- Keeps rain and dust out of a switchgear cabinet behind a plastic door, outdoors.
- Cabinet opening: 183 mm wide, 200 high, with both right-hand corners cut off by 13 × 13 mm. Corner radii are 8 mm on the left and 12 on the right.
- A flat land 4 mm wide runs round it, starting 0.2 mm outside the opening's edge.
- With the door shut, its inner face stands 2.8 mm from that land. On the left, along the bottom and over the first 45 mm or so of the top, a 45° bevel inside the door's rim reaches 1 mm in over the land, and leaves 1.8 mm at the land's outer edge.
- The door is a 2.5 mm skin held by two hooks on the left and two screws on the right. A stiff seal would bow it between them.
- The door is taken off now and then, and the seal must stay with it.
- One per station, 3,000 a year.

A thin door held at four points wants a seal that pushes back very little. Soft foam does that: at about 14 kPa, some 3,000 mm² of it presses with 42 N in all.

The foam is 4 mm thick, and the 2.8 mm gap squeezes it by 30 %. That leaves it room to follow a door that is not quite flat. Where the door's bevel reaches over the land, the band's outer 1 mm is squeezed harder, by 55 % at its very edge, which adds a few newtons; the other 3 mm lie flat and are squeezed by 30 %. The band is 4 mm wide, to match the land, and keeps 0.2 mm outside the opening so that it doesn't hang into it.

It is cut in one piece on a steel-rule die, with no joint at the corners where water could pass, and bonded to the door's inner face. The cut follows the two slanted corners at full width.

The part in build123d (millimetres):

```python
"""Door gasket."""

import math
from build123d import *

DOOR_FOAM = 4
FOAM_WIDTH = 4
CABINET = [(10, 101, 8), (180, 101, 12), (193, 114, 12), (193, 288, 12), (180, 301, 12), (10, 301, 8)]


def moved_in(points, inset):
    """The outline with all its sides moved inward."""
    out = []
    for before, here, after in zip(points[-1:] + points[:-1], points, points[1:] + points[:1]):
        a, b = (Vector(*here[:2]) - Vector(*before[:2])).normalized(), (Vector(*after[:2]) - Vector(*here[:2])).normalized()
        shift = Vector(-a.Y - b.Y, a.X + b.X) * (inset / (1 + a.dot(b)))
        radius = here[2] if len(here) > 2 else 0
        out.append((here[0] + shift.X, here[1] + shift.Y, radius and max(radius - math.copysign(1, a.cross(b).Z) * inset, 0.5)))
    return out


def outline(points, inset=0, plane=Plane.XY, height=0):
    """The face within an outline with rounded corners."""
    points, runs = moved_in(points, inset), []
    for before, here, after in zip(points[-1:] + points[:-1], points, points[1:] + points[:1]):
        at = Vector(*here[:2])
        a, b = (Vector(*before[:2]) - at).normalized(), (Vector(*after[:2]) - at).normalized()
        half = math.acos(max(-1, a.dot(b))) / 2
        reach = here[2] / math.tan(half)
        runs.append([at + a * reach, at + (a + b).normalized() * (here[2] / math.sin(half) - here[2]), at + b * reach] if here[2] else [at])
    edges = []
    for run, following in zip(runs, runs[1:] + runs[:1]):
        if len(run) == 3:
            edges.append(Edge.make_three_point_arc(*run))
        if (following[0] - run[-1]).length > 1e-6:
            edges.append(Edge.make_line(run[-1], following[0]))
    return plane.offset(height).location * Face(Wire(edges))


def prism(points, low, high, plane=Plane.XY, inset=0):
    return Solid.extrude(outline(points, inset, plane, low), plane.z_dir * (high - low))


opening = CABINET
low = 0
high = DOOR_FOAM

with BuildPart() as frame:
    add(prism(opening, low, high, inset=-FOAM_WIDTH - 0.2))
    add(prism(opening, low - 1, high + 1, inset=-0.2), mode=Mode.SUBTRACT)

result = frame.part
```
